Square tubes on a glazing robot's cup frame slide inside square steel sleeves and are locked by an M8 hand screw through one corner of the sleeve. The sleeve's wall is 4 mm, its outer corner is rounded to 8 mm, and a 9 mm hole goes through that corner. This part gives the screw its thread.

A hand lever or knob tightens the screw to roughly 10 Nm, many times a day, in wet and dirt. With the clamp tight, the lever's hub stands 16.5 mm off the corner's crest. There are eight clamps on each machine, so 640 of these a year.

At 10 Nm an M8 screw pushes with about 10 / (0.2 x 0.008) = 6 kN. A thread in the 4 mm wall would have three turns, and would wear out with daily use. A separate boss 10 mm long has eight.

It is a plain piece of S355 bar, 16 mm across, turned and parted off. The diameter leaves 4 mm of steel round the thread. The length leaves 6.5 mm under the lever's hub, so the clamp can still be tightened as the parts wear.

The flat end touches the sleeve's rounded corner only along its crest. Towards the sides the gap opens to almost 5 mm, which makes a natural groove for the weld, so the end needs no shaping. The thread is cut after welding, in line with the corner's clearance hole, because the heat would distort a finished one. The outer rim has a 0.5 mm chamfer.

CAD program (CadQuery, mm):

```python
"""Clamp boss."""

import cadquery as cq

LEAD = 0.5  # lead-in chamfer
CLAMP_D, CLAMP_BOSS_D, CLAMP_BOSS_L = 8, 16, 10

result = (
    cq.Workplane("XY")
    .circle(CLAMP_BOSS_D / 2)
    .extrude(CLAMP_BOSS_L)
    .faces(">Z")
    .edges()
    .chamfer(LEAD)
    .faces(">Z")
    .workplane()
    .hole(CLAMP_D)
)
```
